Two 3 mm steel links hold down the tail of a potato cutter's lever, and this pin joins them to it. The lever's hub is 14 mm wide with an 8 mm bore; the links lie against its two faces and have 8 mm holes. In the hardest cut the pin carries up to 700 N across its axis, while links and lever swing freely on it. Nothing pushes it endwise. It works greased, close to wet food, and must come out for service with simple tools. We need 1,500 a year.

Since there is no endwise load, a spring clip is enough to retain this pin, and a thread and nut would only add length and work. The head is 12 mm across and 3 mm high. From it to the clip's groove is 20.4 mm, against 20 mm of hub and links, so nothing is squeezed and everything can swing.

The groove is 0.8 mm wide and 6 mm in diameter, for a standard DIN 6799 clip, with the pin's chamfered end beyond it. The shank is 7.94 mm, which runs freely in the 8 mm holes.

Each link takes half of the 700 N, so the pin is in double shear at about 7 MPa, and C45 turned from bar is ample. Zinc plating protects it. A slot in the head lets a screwdriver turn the pin while it is drawn out.

CAD program (CadQuery, mm):

```python
"""Link pin."""

import cadquery as cq

PIVOT_D = 8
PIVOT_PLAY = 0.06
LINK_T = 3
HUB_W = 14
LINK_PIN = (12, 3, HUB_W + 2 * LINK_T + 0.4, 2.4)
DRIVER_SLOT = 1.5
CLIP_D = 6
CLIP_GROOVE = 0.8


def slotted_head(across, high):
    slot = (
        cq.Workplane("XY", origin=(0, 0, high - DRIVER_SLOT))
        .box(across, DRIVER_SLOT, DRIVER_SLOT, centered=(True, True, False))
    )
    return (
        cq.Workplane("XY")
        .circle(across / 2)
        .extrude(high)
        .faces(">Z")
        .edges()
        .fillet(high - 1)
        .cut(slot)
    )


across, high, shank, end = LINK_PIN
groove = (
    cq.Workplane("XY", origin=(0, 0, -shank))
    .circle(CLIP_D / 2 + 2)
    .circle(CLIP_D / 2)
    .extrude(-CLIP_GROOVE)
)
pin = (
    cq.Workplane("XY")
    .circle((PIVOT_D - PIVOT_PLAY) / 2)
    .extrude(-(shank + end))
    .faces("<Z")
    .edges()
    .chamfer(0.5)
    .cut(groove)
    .union(slotted_head(across, high))
)

result = pin
```
